This is the face half of a toy robot's hollow helmet. It carries the visor and, with the rear half, holds the head on the body.

Positions: x from the middle, y to the rear from the joint plane, z from the floor.
- Rear half: closes at y = 0 with a rebate 1 mm deep, 0.95 mm inside the skin. It brings two 2.3 mm self-tapping screws at x ±15.5, z 216.5, in tubes that reach past the joint to y = -5.
- Body: a plate from z 172.8 to 175.6 with an opening 17 × 13 mm, which closes round the neck from front and rear. Wires pass up through the neck.
- Visor: 39 mm wide, z 184.7 to 206.3, put in from inside; its rim extends 1.5 mm behind the face.
- Ear discs at x ±32.6, z 201: stems 4 mm across with 7 mm heads, caught in the joint.
- Crest jewel: two 2.4 mm pegs at x ±3.2, z 221.8.
- Load: 67 N straight pull on the head; falls from 0.9 m.
- Quantity: 200,000 a year.

Everything here is reached along y: visor, pegs, screws and the joint itself. So I make the half as one ABS moulding that draws straight along y. ABS takes falls and cements well.

The wall is 1.8 mm. The face is sunk by 0.8 mm, which leaves 1 mm round the visor's window and lets the visor stand proud of it. A tongue 0.9 mm high enters the rear half's rebate and keeps the joint flush. Two bosses, 4.6 mm across, take the screws.

Half the neck is moulded on. Its stem fills the body's opening, and a flange 23 mm wide and 1.6 mm thick lies under the plate, while a flat above sits on it. With both halves closed, a 67 N pull puts 33.5 N on each 3 mm ledge: 33.5 × 1.5/(12.8 × 1.6²/6) = 9 MPa. The neck is hollow for the wires. Half holes at the ears close round the discs' stems, so these need no fixing of their own.

The part in CadQuery (millimetres):

```python
"""Head front."""

import math
import cadquery as cq

WALL = 1.8
SHUT = 3
RIB_DRAFT = 0.6
PIN_DRAFT = 0.55
CORNER = 0.8
LIP_HIGH, LIP_INSET = 0.9, 1.05  # tongue on each front half, rebate in each rear half
PEG_HOLE = 2.6
PILOT = 1.8
BOSS = 4.6
NECK_X, NECK_Y, NECK_FLANGE, NECK_Z = 8.5, 6.5, 11.5, (171.2, 172.8)
NECK_SEAT = 175.6
NECK_PAD = (12.2, 9)
HELMET = ((6, 175.8), (13.5, 176.5), (21.5, 180.5), (27.2, 190), (29.5, 202), (27, 215), (19.3, 225), (9.5, 230), (3, 231))
CREST_Z, CREST_R, CREST_HALF = 205.7, 28.3, 9.5
EAR_Z = 201
EAR_X = 32.6
EAR_POD = ((10.5, 32.4), (14.5, 30.4), (17.8, 26.5), (19.5, 20))  # radius, x
FACE = ((7.5, 208.3, 8), (21, 212, 6), (22.5, 189, 14), (12, 180.6, 14))
FACE_DEEP = 0.8
VISOR = ((20.5, 206.5, 7), (19, 191, 14), (8, 182.6, 9), (0, 187.5, 1))
CROWN_PEGS = ((-3.2, 221.8), (3.2, 221.8))
HEAD_SCREWS = ((15.5, 216.5, -5), (-15.5, 216.5, -5))
STUD, STUD_HEAD, STUD_LONG, STUD_PLAY = 4, 7, 2.0, 0.1  # behind the ear discs


def tan(angle):
    return math.tan(math.radians(angle))


def rounded(plane, corners, grow=0.0):
    """The outline through corners (u, v) or (u, v, radius) on a workplane, grown all round."""
    points = [cq.Vector(c[0], c[1], 0) for c in corners]
    hand = math.copysign(1, sum(a.cross(b).z for a, b in zip(points, points[1:] + points[:1])))
    marks = []
    for k, p in enumerate(points):
        a = (p - points[k - 1]).normalized()
        b = (points[(k + 1) % len(points)] - p).normalized()
        turn = math.atan2(a.cross(b).z, a.dot(b))
        out = cq.Vector((a + b).y, -(a + b).x, 0).normalized() * hand
        p = p + out * (grow / math.cos(turn / 2))
        convex = math.copysign(1, turn) * hand
        r = max(corners[k][2] + convex * grow, 0.2) if len(corners[k]) > 2 else 0
        back = r * abs(math.tan(turn / 2))
        mark = (p - a * back, p - out * (convex * r * (1 / math.cos(turn / 2) - 1)), p + b * back) if r else (p,)
        marks.append([(m.x, m.y) for m in mark])
    outline = plane.moveTo(*marks[-1][-1])
    for mark in marks:
        outline = outline.lineTo(*mark[0])
        if len(mark) > 1:
            outline = outline.threePointArc(mark[1], mark[2])
    return outline.close()


def mirrored(half):
    """Corners of an outline that is symmetric about u = 0."""
    return (*half, *((-c[0], *c[1:]) for c in half[::-1] if c[0]))


def prism(corners, start, end, draft=0.0, grow=0.0):
    """An outline in x and z, run along y; it grows from its start by the draft."""
    first = rounded(cq.Workplane("XZ", origin=(0, start, 0)), corners, grow)
    if not draft:
        return first.extrude(start - end)
    last = rounded(cq.Workplane("XZ", origin=(0, end, 0)), corners, grow + abs(end - start) * tan(draft))
    return cq.Workplane(obj=cq.Solid.makeLoft([first.val(), last.val()], True))


def oblong(u0, u1, v0, v1):
    return [(u0, v0), (u1, v0), (u1, v1), (u0, v1)]


def under(curve, inset):
    """Points (radius, z) that lie inset under a smooth curve through the given ones."""
    edge = cq.Edge.makeSpline([cq.Vector(u, v, 0) for u, v in curve])
    hand = math.copysign(1, curve[-1][1] - curve[0][1])
    spots = [(edge.positionAt(k / 16), edge.tangentAt(k / 16)) for k in range(17)]
    return [(p.x - hand * inset * t.y, p.y + hand * inset * t.x) for p, t in spots]


def between(y0, y1):
    """All that lies between two planes parallel to the seam."""
    return cq.Workplane("XY").box(600, y1 - y0, 600, centered=(True, False, True)).translate((0, y0, 0))


def boss(x, z, y):
    """A front half's screw boss, which ends at y, with the cored hole for a self-tapping screw."""
    way = cq.Vector(0, -1, 0)
    long, deep = 40 + y, 42 + y
    post = cq.Solid.makeCone(BOSS / 2, BOSS / 2 + long * tan(RIB_DRAFT), long, cq.Vector(x, y, z), way)
    r = (PILOT + 0.02) / 2
    pilot = cq.Solid.makeCone(r, r - deep * tan(PIN_DRAFT), deep, cq.Vector(x, y + 1, z), way)
    return cq.Workplane(obj=post).cut(cq.Workplane(obj=pilot))


def ear_plane(x):
    """A workplane through the left ear's axis: radius, then distance outwards from x."""
    return cq.Workplane(cq.Plane(origin=(x, 0, EAR_Z), xDir=(0, 1, 0), normal=(0, 0, -1)))


def stud_room():
    """The room in the seam for the stud of the left ear disc."""
    neck, head = STUD / 2 + STUD_PLAY, STUD_HEAD / 2 + 0.3
    return (
        ear_plane(EAR_X)
        .polyline([
            (0, 1),
            (neck, 1),
            (neck, STUD_PLAY - STUD_LONG),
            (head, STUD_PLAY - STUD_LONG - 0.05),
            (head, -STUD_LONG - 2),
            (0, -STUD_LONG - 2),
        ])
        .close()
        .revolve(360, (0, 0, 0), (0, 1, 0))
    )


def helmet(inset):
    points = under(HELMET, inset)
    return (
        cq.Workplane("YZ")
        .moveTo(0, points[0][1])
        .lineTo(*points[0])
        .spline(points[1:], includeCurrent=True)
        .lineTo(0, points[-1][1])
        .close()
        .revolve(360, (0, 0, 0), (0, 1, 0))
    )


def crest(inset):
    corners = [(CREST_HALF + 3, CREST_R - 8), (CREST_HALF, CREST_R, 3.4), (-CREST_HALF, CREST_R, 3.4), (-CREST_HALF - 3, CREST_R - 8), (-CREST_HALF - 3, 10), (CREST_HALF + 3, 10)]
    return (
        rounded(cq.Workplane("XZ"), corners, -inset)
        .revolve(360, (0, 0, 0), (1, 0, 0))
        .rotate((0, 0, 0), (1, 0, 0), 240)
        .translate((0, 0, CREST_Z))
    )


def ear_pod(inset):
    points = under(EAR_POD, inset)
    return (
        ear_plane(0)
        .moveTo(0, EAR_X - inset)
        .lineTo(1.5, EAR_X - inset)
        .lineTo(points[0][0] - 0.6, EAR_X - inset - 0.18)
        .lineTo(*points[1])
        .spline(points[2:], includeCurrent=True)
        .lineTo(0, points[-1][1])
        .close()
        .revolve(360, (0, 0, 0), (0, 1, 0))
    )


def head_skin(inset):
    pod = ear_pod(inset)
    skin = (
        helmet(inset)
        .union(crest(inset), clean=False)
        .union(pod, clean=False)
        .union(pod.mirror("YZ"), clean=False)
    )
    if inset:
        return skin
    # the roots of the crest and the ear pods
    roots = (
        skin.edges()
        .filter(lambda e: e.geomType() == "BSPLINE" and abs(e.Center().x) > 5 and e.BoundingBox().zlen > 1)
        .sort(lambda e: -e.Length())
    )
    return skin.newObject([skin.val().fillet(CORNER, roots.vals())])


def head_flush(grow):
    """Where the seam has no lip: at the neck and the ears."""
    at_neck = cq.Workplane("XY").box(30 + 2 * grow, 10, 15).translate((0, 0, 172.5))
    at_ears = (
        cq.Workplane("XY", origin=(0, 0, EAR_Z))
        .pushPoints([(32.5, 0), (-32.5, 0)])
        .box(15, 10, 18 + 2 * grow)
    )
    return at_neck.union(at_ears)


def half_shell():
    """The front half with its tongue and its screw bosses."""
    room = head_skin(WALL)
    for screw in HEAD_SCREWS:
        room = room.cut(boss(*screw), clean=False)
    tongue = head_skin(LIP_INSET).intersect(between(-1, LIP_HIGH).cut(head_flush(0.3)))
    return head_skin(0).cut(room, clean=False).cut(between(0, 100).cut(tongue))


def neck():
    low, high = NECK_Z
    x, y = NECK_PAD
    stem = prism(oblong(-NECK_X, NECK_X, low + 0.4, 177), 0, -NECK_Y, -SHUT)
    flange = prism(oblong(-NECK_FLANGE, NECK_FLANGE, low, high), 0, -(NECK_Y - 0.1), -PIN_DRAFT)
    # the head's flat that sits on the neck
    pad = prism(oblong(-x, x, NECK_SEAT, NECK_SEAT + 1.7), 0, -y, -PIN_DRAFT)
    return stem.union(flange).union(pad)


def visor_window():
    return prism(mirrored(VISOR), -10, -32, -RIB_DRAFT, 0.13)


def make_head_front():
    face = prism(mirrored(FACE), -3, -40).cut(helmet(FACE_DEEP))
    pegs = cq.Workplane("XZ", origin=(0, -10, 0)).pushPoints(CROWN_PEGS).circle(PEG_HOLE / 2).extrude(30)
    bore = prism(oblong(-NECK_X + 2, NECK_X - 2, NECK_Z[0] - 1, 179), -(NECK_Y - 1.6), 3, SHUT)
    stud = stud_room()
    return (
        half_shell()
        .union(neck())
        .cut(face)
        .cut(visor_window())
        .cut(pegs)
        .cut(bore)
        .cut(stud)
        .cut(stud.mirror("YZ"))
    )


result = make_head_front()
```
